In a welding robot's forearm, a torch cable and four motor leads pass through a tube that turns ±190° round them. They must not rub on it or on each other. Datum: roll axis, and a machined face on the part that stands still; mm, forward positive.

- Turning tube: bore 50, from −13 to +123.
- Two M4 threads in the face at (−39.8, −23.0) and (−29.6, +35.2), sideways and up from the axis.
- Torch cable Ø36, free to slide and twist.
- Leads: two Ø7.5 and two Ø6, laid in from the side because their plugs are fitted.
- Ahead of the tube the leads form a loose coil from about 150 to 220, which shrinks to 28 radius at the end of travel. It must not touch the torch cable.
- Need: 800 a year.

A 36 mm cable and four leads share a 50 mm bore, so there is no room for a round tube in the middle. I raise the cable's bore 4.25 mm above the axis and put the leads in grooves beneath it. The bore is 37.5 mm, and the thinnest wall between it and a groove is 1.4 mm, or 0.9 mm at the mouth of the rear flare. The keel below fills a 49 mm circle, 0.5 mm clear of the turning tube.

The grooves are 8 and 6.5 mm wide and open outward through mouths of 6.4 and 5.2 mm, so leads with plugs are pressed in from the side and stay there. They face four directions and would not leave a simple mould. PA12 printed from powder needs none, and tumbling smooths it for the cable.

The keel ends 5 mm past the turning tube, where the leads go over into their coil. The cable's tube runs on to +214 mm. It reaches 24.5 mm from the axis, so all but the last few millimetres of the coil close round plastic and not round the torch cable.

Two ears behind the turning tube's end, on 12 mm posts, carry the M4 screws. The lower ear would half cover the mouth of the 6.5 mm groove beside it and leave 4.4 mm for a 6 mm lead, so I cut that mouth on through the ear to 31 mm from the axis, and it is 5.2 mm wide there too. Both ends of the bore are flared.

The model, in FreeCAD:

```python
"""Cable guide. x points forward, y left and z up; the roll axis lies at y = 0, z = 200, and the machined face at x = 86."""

import math
import FreeCAD as App
import Part
from FreeCAD import Vector


def polar(radius, angle):
    return radius * math.cos(math.radians(angle)), radius * math.sin(math.radians(angle))


UP = Vector(0, 0, 1)
CLEAR = {3: 3.4, 4: 4.5, 5: 5.5, 6: 6.6, 8: 9, 10: 11, 16: 18}
J4_Z = 200
J4_MOTOR_X = 86
GUIDE_TAPS = [polar(46, angle) for angle in (150, 230)]
GUIDE_D, GUIDE_KEEL, GUIDE_BORE, GUIDE_RISE, GUIDE_WALL, GUIDE_EAR = 49, 38, 37.5, 4.25, 1.5, 5
GUIDE_REAR, GUIDE_SHOULDER, GUIDE_FRONT = 64, 214, 300
GROOVES = {"twist encoder": (6.5, 21, -127), "twist power": (8, 20, -103), "bend power": (8, 20, -77), "bend encoder": (6.5, 21, -53)}  # diameter, radius, angle


def contour(circles):
    """The face inside a chain of arcs (x, y, radius) and their tangents, anticlockwise; a negative radius is hollow."""
    rounds = [(Vector(x, y, 0), radius) for x, y, radius in circles]
    runs = []
    for (a, ra), (b, rb) in zip(rounds, rounds[1:] + rounds[:1]):
        along = b - a
        angle = math.atan2(along.y, along.x) - math.acos((ra - rb) / along.Length)
        out = Vector(math.cos(angle), math.sin(angle), 0)
        runs.append((a + out * ra, b + out * rb, out, b, rb))
    edges = []
    for (start, end, out, centre, radius), following in zip(runs, runs[1:] + runs[:1]):
        middle = centre + (out + following[2]).normalize() * radius
        edges.append(Part.LineSegment(start, end).toShape())
        edges.append(Part.Arc(end, middle, following[0]).toShape())
    return Part.Face(Part.Wire(edges))


# drawn upright with the rear face on XY, then laid along x
rear = App.Placement(Vector(GUIDE_REAR, 0, J4_Z), App.Rotation(Vector(0, 1, 0), Vector(0, 0, 1), Vector(1, 0, 0)))
ears = [(y, -z) for y, z in GUIDE_TAPS]
shoulder, length = GUIDE_SHOULDER - GUIDE_REAR, GUIDE_FRONT - GUIDE_REAR

keel = Part.makeCylinder(GUIDE_D / 2, shoulder).common(
    Part.makeBox(GUIDE_KEEL, GUIDE_D, shoulder, Vector(-GUIDE_KEEL / 2, -GUIDE_D, 0)))
tube = Part.makeCylinder(GUIDE_BORE / 2 + GUIDE_WALL - 0.05, length, Vector(0, GUIDE_RISE, 0))
flange = contour([(0, GUIDE_RISE, 18), (*ears[1], 7), (*ears[0], 7)]).extrude(UP * GUIDE_EAR)
posts = [Part.makeCylinder(6, J4_MOTOR_X - GUIDE_REAR, Vector(x, y, 0)) for x, y in ears]
guide = keel.multiFuse([tube, flange] + posts).removeSplitter()

cuts = []
for d, radius, angle in GROOVES.values():
    cuts.append(Part.makeCylinder(d / 2, shoulder, Vector(*polar(radius, angle), 0)))
    mouth = Part.makeBox(31 - radius, 0.8 * d, shoulder, Vector(radius, -0.4 * d, 0))  # the mouth, cut on through the lower ear
    cuts.append(mouth.rotated(Vector(0, 0, 0), UP, angle))
for x, y in ears:
    cuts.append(Part.makeCylinder(CLEAR[4] / 2, shoulder, Vector(x, y, 0)))

bore = GUIDE_BORE / 2
profile = [(0, 0), (bore + 0.5, 0), (bore, 3), (bore, length - 3), (bore + 0.5, length), (0, length), (0, 0)]
section = Part.Face(Part.makePolygon([Vector(r, 0, z) for r, z in profile]))
cuts.append(section.revolve(Vector(0, 0, 0), UP, 360).translated(Vector(0, GUIDE_RISE, 0)))
guide = guide.cut(cuts).removeSplitter()

result = guide.transformed(rear.toMatrix())
Part.show(result)
```
